Design the turning axle of a twin road wheel inside a robot's rubber track, 50 a year. Measured from the wheel's middle plane, two 688 bearings (8 × 16 × 5 mm) have their outer faces at ±10.4, and a nylon disc, bored 7.92, lies on each side from 12 to 27, with a boss that reaches in to 10.45, just short of the bearing's inner ring. The discs must turn together and stay tight although nylon creeps under pressure. If the loaded robot balances on a ridge, one twin wheel carries 200 N, at worst all of it on the outer edge of one disc, in mud and water.

Nylon that is clamped goes slack in time, so the clamping force must pass it by. The axle is a steel sleeve, 54 long, just as long as the discs' outer faces are apart. An M5 screw through its 5.1 bore clamps washers against the sleeve's ends; they keep the discs on without squeezing them.

The outside is 8, for the bearings, and the discs are pressed onto the same diameter, so there is no step and the piece goes in from either side.

With 200 N at 27 and the bearing's middle at 7.9, the bending moment is 200 × 19.1 = 3,820 N mm. The tube's modulus is 42 mm³, which gives 91 MPa, well within this steel.

It is turned over its full length against the tailstock, drilled from both ends and zinc plated. Chamfers of 0.3 lead it into bearings and discs.

The part in CadQuery (millimetres):

```python
"""Wheel axle. The wheel's bolt clamps this sleeve, not the nylon. One end is at z = 0, the wheel's middle plane at z = 27"""

import cadquery as cq

LEAD_IN = 0.3
DISC_IN = 12
DISC_W = 15
SLEEVE_BORE = 5.1
AXLE_D = 8
AXLE_HALF = DISC_IN + DISC_W


def sleeve(outside, bore, length):
    return (
        cq.Workplane("XY")
        .circle(outside / 2)
        .circle(bore / 2)
        .extrude(length)
        .edges(cq.selectors.RadiusNthSelector(-1))
        .chamfer(LEAD_IN)
    )


result = sleeve(AXLE_D, SLEEVE_BORE, 2 * AXLE_HALF)
```
